- Job: the spine of a tabletop ball game. It holds two end walls apart and catches a falling ball in six scoring places along its centre line.
- Datum: near end, centre line, table top.
- End walls butt against both ends, 433 mm apart. The far wall is 68 mm wide.
- Each wall brings two 3.5 mm coarse-thread screws, 23 mm either side of centre and 9 mm above the table, reaching 24.5 mm in.
- Ball: steel, 31.75 mm, 131 g. It can fall anywhere from 16 to 377 mm from the near end. Still on its rods, its underside comes down to 26 mm above the table.
- A soft disc, 33.5 mm across and 1 mm thick, lies under the ball in each place.
- The rods sweep overhead, their undersides 39.6 mm up at 377 mm, rising toward the near end.
- The ball must stay put, yet lift out with the fingers.
- Indoor use, ages six and up; 20,000 a year.

The screws need solid material at both ends and the ball needs deep catches, so I use one piece of beech. It is moulded to a 68 × 18 mm section with R1 edges, crosscut to 433 mm, then stained and lacquered. The section matches the far wall's width, and its top stays 8 mm below the ball's lowest riding point.

The ball's 361 mm drop zone divided by six gives about 60 mm, so I rout six wells at 61 mm pitch, the first centred 42.5 mm from the near end. Each is 34.5 mm across, which leaves the soft disc 0.5 mm a side, and 14 mm deep over a 4 mm floor. The ball then rests with its top at 36.75 mm, under the rods, and 18.75 mm proud of the board for fingers.

The end pilots are 2.5 mm across and 27 mm deep, a little past the screw tips. They end about 9 mm from the first well.

The model, in CadQuery:

```python
"""Board. Underside on z = 0, the player's end at y = 0."""

import cadquery as cq

LENGTH, WALL_T = 457, 12
BOARD_L, BOARD_W = LENGTH - 2 * WALL_T, 68
BOARD_T = 18
EDGE_R = 1
WELLS, WELL_D, WELL_DEPTH = 6, 34.5, 14
FIRST_WELL, WELL_PITCH = 42.5, 61
WELL_Y = [FIRST_WELL + i * WELL_PITCH for i in range(WELLS)]
PILOT_D = 2.5
FRAME_PILOT = 27
FRAME_X, FRAME_Z = 23, BOARD_T / 2
SIDES = (-1, 1)

board = (
    cq.Workplane("XY")
    .box(BOARD_W, BOARD_L, BOARD_T, centered=(True, False, False))
    .edges("|Y")
    .fillet(EDGE_R)
    .faces(">Z")
    .workplane(origin=(0, 0, BOARD_T))
    .pushPoints([(0, y) for y in WELL_Y])
    .hole(WELL_D, WELL_DEPTH)  # blind, with a flat floor under the felt
)
for end in ("<Y", ">Y"):
    board = (
        board.faces(end)
        .workplane(origin=(0, 0, FRAME_Z))
        .pushPoints([(side * FRAME_X, 0) for side in SIDES])
        .hole(PILOT_D, FRAME_PILOT)
    )

result = board
```
